A drone's lithium pack, soft-walled and 2.52 kg, is strapped against the back of a sheet-metal holder. Something must lie between them, so that screw heads and cut edges can't mark the pack and vibration doesn't wear its wrap.

The holder's back is flat for 206 mm in length and 94 mm in height, with bends beyond one long edge and both ends. From the middle of that lower bent edge of the flat, four button-head screws stand at 64 mm either side, 19 and 77 mm up. Their heads are 7.6 mm across and 2.2 mm high. Four windows are cut through the flat, all 60 mm high and centred 46 mm up: two 36 mm wide, centred 32 mm either side, and two 18 mm wide, centred 86 mm either side. The pack's face is 205 × 92 mm, and must end up 4 mm from the metal.

Strap tension and up to about 30 N from the pack press on it. −20 to 50 °C, damp; 160 a year.

Foam sheet 4 mm thick fills the given gap and stands 1.8 mm above the screw heads, so the pack rests on foam and not on steel. It is laser-cut, which needs no die at this volume.

The pad is 196 × 84 mm with 5 mm corners. That keeps it 5 mm inside the flat on every side: it can't ride up on the bends and lift an edge, and small errors in placing it do no harm. It still backs nearly the whole face of the pack, so the pressure is low. The windows leave some 9,700 mm² of it with metal behind, and even 30 N over that is only 0.003 MPa.

Four 10 mm holes clear the 7.6 mm heads by 1.2 mm all round. The screws can therefore be reached with the pad in place. It has no other openings, and so also covers the edges of any cut-outs in the metal behind it.

The part in CadQuery (millimetres):

```python
"""Battery pad. y = 0 lies 2 mm below the lower edge of the holder's flat, and z = 0 on the metal."""

import cadquery as cq

LEG_Y = 64
PACK = (205, 92, 68)
HOLDER_BEND = 2
PAD_T = 4
PAD_SIZE = (196, 84)
PAD_HOLE = 10
HOLDER_H = PAD_T + PACK[1]
HOLDER_SCREW_Y = (21, 79)
HOLDER_SCREWS = [(x, y) for x in (-LEG_Y, LEG_Y) for y in HOLDER_SCREW_Y]

pad = (
    cq.Workplane("XY")
    .center(0, (HOLDER_H + HOLDER_BEND) / 2)
    .rect(*PAD_SIZE)
    .extrude(PAD_T)
    .edges("|Z")
    .fillet(5)
)
holes = cq.Workplane("XY").pushPoints(HOLDER_SCREWS).circle(PAD_HOLE / 2).extrude(PAD_T)

result = pad.cut(holes)
```
